The thumb's first link in a robot hand is built as two identical pieces, joined on its mid-plane, and this is one. Its joints are parallel and 36 mm apart; sizes along them count from the mid-plane. The near pin, 3 mm, is fixed in the thumb's root, so this link must carry the bushes, 4.5 × 3 mm. The root's cheeks stand at 6, with shoulders from 4.6 outward, 3.2 mm behind the axis, that stop the bend at ±47°. An idler on the pin reaches 1.8 to each side. One cord, 0.8 mm with an eye 1.1 thick, pulls this hub at 5.6 mm radius with 222 N; another passes straight to the next link, 5.6 off the centre line and within 1.4 of the mid-plane. At the far joint, ±92°, the next hub ends at 4.4, on a pin with a bush here, and a rope with a 2 mm ball must be anchored at 5.6 mm radius. Both cords together can bend the near joint with 2.4 N m, and 400 pieces are needed a year.

The far bush's seat, a drum and an anchor all face inward, and the split lets a cutter reach them. Each piece is milled from 7075; a peg, an M1.6 screw and a thread join it to its twin.

The hub begins at 1.9 mm, clear of the idler, and ends at 5.8. Its bush stands out to 5.9, which leaves 0.1 mm a side to the root's cheek, so the bush takes the thrust.

A wedge on the hub has flanks that meet the root's shoulders at 47°. They touch from 2.5 mm outward, over about 1.9 mm². At a mean lever of 3.3 mm, 2.4 N m presses each half with 364 N, or about 190 MPa, which 7075 takes.

The cord's eye sits over a 2.2 mm bollard. A rebate through the side wall lets the passing cord run straight. At the fork, a 2 mm cheek carries a blind bush seat, a stop tooth, a rope drum of 5.2 mm radius and the ball's pocket behind a rib.

The model, in CadQuery:

```python
"""Thumb link half."""

from math import acos, cos, degrees, radians, sin
import cadquery as cq

PITCH = {1.6: 0.35}
CLEAR = {1.6: 1.8, 3: 3.4}
HEAD = {1.6: 3}  # ISO 4762
LEAD_IN = 0.3
CORD = 0.8
BOLLARD_D, BAY_R, NOSE_R, HEEL_R = 2.2, 2.2, 2.2, 0.8
BALL_POCKET = 2.1
BUSH_L = 3
BUSH_SEAT = 4.48
END_PLAY = 0.05
THUMB_LINK = 36
ROOT = 23.5
LINK_W, LINK_T, LINK_EDGE, CHEEK_T, LINK_WALL = 16, 13, 2, 2, 1.2
HUB_R, HORN_X, MOUTH = 6.5, 5.5, 9  # a cheek ends in two horns; the fork's mouth lies MOUTH before its axis
DRUM_R = 5.6  # to the middle of the cord
DRUM_Z, DISC_Z0, DISC_Z1, FORK_Z, CHEEK_Z = 1.9, 3, 4.4, 4.6, LINK_W / 2 - CHEEK_T
BUSH_Z = DISC_Z1 + END_PLAY  # the bushes' ends take a joint's thrust
THUMB_BOLLARD_R, BOLLARD_ANGLE = 4.8, 138  # in the part of a drum that the working cord never covers
CURL_Z, CURL_Y = 1.4, 5  # a curl cord's lane, and the rebate in the first link's wall along which it runs straight
RIB_T, RIB_GAP_R, RIB_ANGLE = 2.6, 0.7, 210  # a fixed drum's ball lies behind the gap between drum and rib
STOP_R, STOP_W, STOP_H, STOP_ARC, STOP_ANGLE = 3.3, 1.4, 1.2, 10, -50  # a tooth on each cheek runs in a groove of the hub
FLANK_X, DISC_END, SHOULDER_X = 7, 8.5, 10
LINK_SCREWS = {THUMB_LINK: (16.2, 3.3)}
LAND_WALL, SCREW_SEAT_Z, LINK_TAP = 1.7, 6.2, 4.4  # LAND_WALL: from a screw's axis to the channel
PEG_D, PEG_H, PEG_STEP = 1.5, 0.8, 3.2
RIDGE_X1 = ROOT - 3.2  # shoulders in the root's fork stop the wedge on the thumb's hub
THUMB_BOSS_R, THUMB_STOP_FROM = 3, 2.5  # the boss round the bush turns clear of them; how far from the axis a flank begins to bear
THUMB_DISC_Z1, THUMB_END_PLAY = CHEEK_Z - 0.2, 0.1
THUMB_BEND_TRAVEL = 47  # to the stops; at work the controller stays 2 short of them


def polar(r, angle):
    return r * cos(radians(angle)), r * sin(radians(angle))


def turned_by(point, angle):
    c, s = polar(1, angle)
    return point[0] * c - point[1] * s, point[0] * s + point[1] * c


def at(x, y, z):
    return cq.Workplane("XY", origin=(x, y, z))


def span(x0, x1, y0, y1, z=0):
    return at(x0, y0, z).rect(x1 - x0, y1 - y0, centered=False)


def bore(d, depth):
    """The room of a hole below z = 0, with a lead-in."""
    r, top = d / 2, d / 2 + LEAD_IN
    return (
        cq.Workplane("XZ")
        .polyline([(0, 0), (top, 0), (r, r - top), (r, -depth), (0, -depth)])
        .close()
        .revolve(360, (0, 0, 0), (0, 1, 0))
    )


def cheek_outline(x0, axis):
    """From x0 to the horned end about the fork's axis."""
    half = LINK_T / 2
    return (
        cq.Workplane("XY")
        .moveTo(axis + HORN_X, half)
        .lineTo(x0, half)
        .lineTo(x0, -half)
        .lineTo(axis + HORN_X, -half)
        .threePointArc((axis + HUB_R, 0), (axis + HORN_X, half))
        .close()
    )


def arc_slot(plane, r, middle, half_angle, width):
    inner, outer = r - width / 2, r + width / 2
    start, end = middle - half_angle, middle + half_angle
    return (
        plane.moveTo(*polar(outer, start))
        .threePointArc(polar(outer, middle), polar(outer, end))
        .tangentArcPoint(polar(inner, end), relative=False)
        .threePointArc(polar(inner, middle), polar(inner, start))
        .tangentArcPoint(polar(outer, start), relative=False)
        .close()
    )


def bay_corner(bollard, radius):
    """How far round the drum from the bollard a corner of its bay begins, if it has this radius."""
    centre, r = DRUM_R - CORD / 2 - radius, cq.Vector(bollard).Length
    return degrees(acos((centre**2 + r**2 - (radius + BAY_R) ** 2) / (2 * centre * r)))


def bayed_drum(bollard, z):
    """A drum with a bay for the bollard. The cord comes counter-clockwise, and runs into the bay over its round nose."""
    drum_r, rim, bay = DRUM_R - CORD / 2, [], []
    for radius, way in ((NOSE_R, -1), (HEEL_R, 1)):
        angle = BOLLARD_ANGLE + way * bay_corner(bollard, radius)
        rim.append(polar(drum_r, angle))
        centre = polar(drum_r - radius, angle)
        bay.append(tuple((c * BAY_R + b * radius) / (BAY_R + radius) for c, b in zip(centre, bollard)))
    return (
        at(0, 0, z)
        .moveTo(*rim[1])
        .threePointArc(polar(-drum_r, BOLLARD_ANGLE), rim[0])
        .tangentArcPoint(bay[0], relative=False)
        .threePointArc(polar(THUMB_BOLLARD_R - BAY_R, BOLLARD_ANGLE), bay[1])
        .tangentArcPoint(rim[1], relative=False)
        .close()
    )


THUMB_BUSH_Z = CHEEK_Z - THUMB_END_PLAY - BUSH_L
length = THUMB_LINK

half, inside, drum_r = LINK_T / 2, LINK_T / 2 - LINK_WALL, DRUM_R - CORD / 2
bollard = polar(THUMB_BOLLARD_R, BOLLARD_ANGLE)
screw_x, screw_y = LINK_SCREWS[length]
peg_x = screw_x + PEG_STEP

# Half a bar, ending in a cheek
link = (
    at(SHOULDER_X, 0, 0)
    .box(length + HUB_R + 1 - SHOULDER_X, LINK_T, LINK_W / 2, centered=(False, True, False))
    .edges("|X and >Z")
    .fillet(LINK_EDGE)
    .intersect(cheek_outline(SHOULDER_X, length).extrude(LINK_W))
    .cut(span(length - MOUTH, length + LINK_T, -LINK_T, LINK_T).extrude(CHEEK_Z))
    .union(span(FLANK_X, SHOULDER_X, -half, half).extrude(DISC_Z1))
)

# The channel, between the thick stretches of wall that take screw and peg
land0, land1, land_y = screw_x - 2.5, peg_x + 2.5, screw_y - LAND_WALL
lands = (
    cq.Workplane("XY")
    .pushPoints([((land0 + land1) / 2, side * (land_y + half)) for side in (1, -1)])
    .rect(land1 - land0, LINK_T)
    .extrude(CHEEK_Z)
    .edges("|Z")
    .fillet(2)
)
link = link.cut(span(0, length, -inside, inside).extrude(CHEEK_Z).cut(lands))

# The fixed drum with the stop's tooth, and the room for its bush
seat = bore(BUSH_SEAT, BUSH_Z + BUSH_L - FORK_Z).rotate((0, 0, 0), (1, 0, 0), 180)
link = (
    link.union(at(length, 0, FORK_Z).circle(drum_r).extrude(CHEEK_Z - FORK_Z))
    .union(arc_slot(at(length, 0, FORK_Z), STOP_R, STOP_ANGLE, STOP_ARC, STOP_W).extrude(-STOP_H))
    .cut(seat.translate((length, 0, FORK_Z)))
)

# The hub's disc, drum and bollard
link = (
    link.union(
        at(0, 0, DISC_Z0)
        .circle(HUB_R)
        .extrude(DISC_Z1 - DISC_Z0)
        .union(span(0, DISC_END, -half, half, DISC_Z0).extrude(DISC_Z1 - DISC_Z0))
    )
    .union(bayed_drum(bollard, DRUM_Z).extrude(DISC_Z0 - DRUM_Z))
    .union(at(*bollard, DRUM_Z).circle(BOLLARD_D / 2).extrude(DISC_Z0 - DRUM_Z))
)

# The curl cord's rebate, and the rib and pocket for the fixed drum's ball
ball_x, ball_y = polar(DRUM_R + (RIB_GAP_R - CORD / 2) / 2, RIB_ANGLE)
ball_x += length
rib = (
    span(length - DRUM_R - RIB_T, ball_x, ball_y, 0, FORK_Z)
    .extrude(CHEEK_Z - FORK_Z)
    .cut(at(length, 0, FORK_Z).circle(DRUM_R + RIB_GAP_R).extrude(CHEEK_Z - FORK_Z))
)
link = (
    link.cut(span(FLANK_X, length - MOUTH, CURL_Y, half).extrude(CURL_Z))
    .union(rib)
    .cut(at(ball_x, ball_y, FORK_Z).circle(BALL_POCKET / 2).extrude(BALL_POCKET))
)

# this hub holds its bushes, in a wedge whose flanks meet the root's shoulders
at_stop = [(-THUMB_BOSS_R, 0), (RIDGE_X1 - ROOT, THUMB_STOP_FROM), (RIDGE_X1 - ROOT, LINK_T)]
flank = [turned_by(point, -THUMB_BEND_TRAVEL) for point in at_stop]
wedge_h = THUMB_DISC_Z1 - DISC_Z1
wedge = (
    at(0, 0, DISC_Z1)
    .polyline(flank[::-1] + [(x, -y) for x, y in flank])
    .close()
    .extrude(wedge_h)
    .intersect(at(0, 0, DISC_Z1).circle(drum_r).extrude(wedge_h))
    .union(at(0, 0, DISC_Z1).circle(THUMB_BOSS_R).extrude(wedge_h))
)
link = (
    link.union(wedge)
    .cut(bore(BUSH_SEAT, THUMB_DISC_Z1 - THUMB_BUSH_Z).translate((0, 0, THUMB_DISC_Z1)))
    .cut(cq.Workplane("XY").circle(CLEAR[3] / 2).extrude(LINK_W))
)

# What lets a half be screwed to its twin, which is the same piece turned over
link = (
    link.union(at(peg_x, screw_y, 0).circle(PEG_D / 2).extrude(-PEG_H))
    .cut(at(screw_x, screw_y, SCREW_SEAT_Z).circle(HEAD[1.6] / 2 + 0.1).extrude(LINK_W))
    .cut(at(screw_x, screw_y, 0).circle(CLEAR[1.6] / 2).extrude(SCREW_SEAT_Z))
    # a blind thread, with its tap drill two pitches deeper
    .cut(at(screw_x, -screw_y, 0).circle(1.6 / 2).extrude(LINK_TAP))
    .cut(at(screw_x, -screw_y, 0).circle((1.6 - PITCH[1.6]) / 2).extrude(LINK_TAP + 2 * PITCH[1.6]))
    .cut(at(peg_x, -screw_y, 0).circle(PEG_D / 2 + 0.025).extrude(PEG_H + 0.3))
)

result = link
```
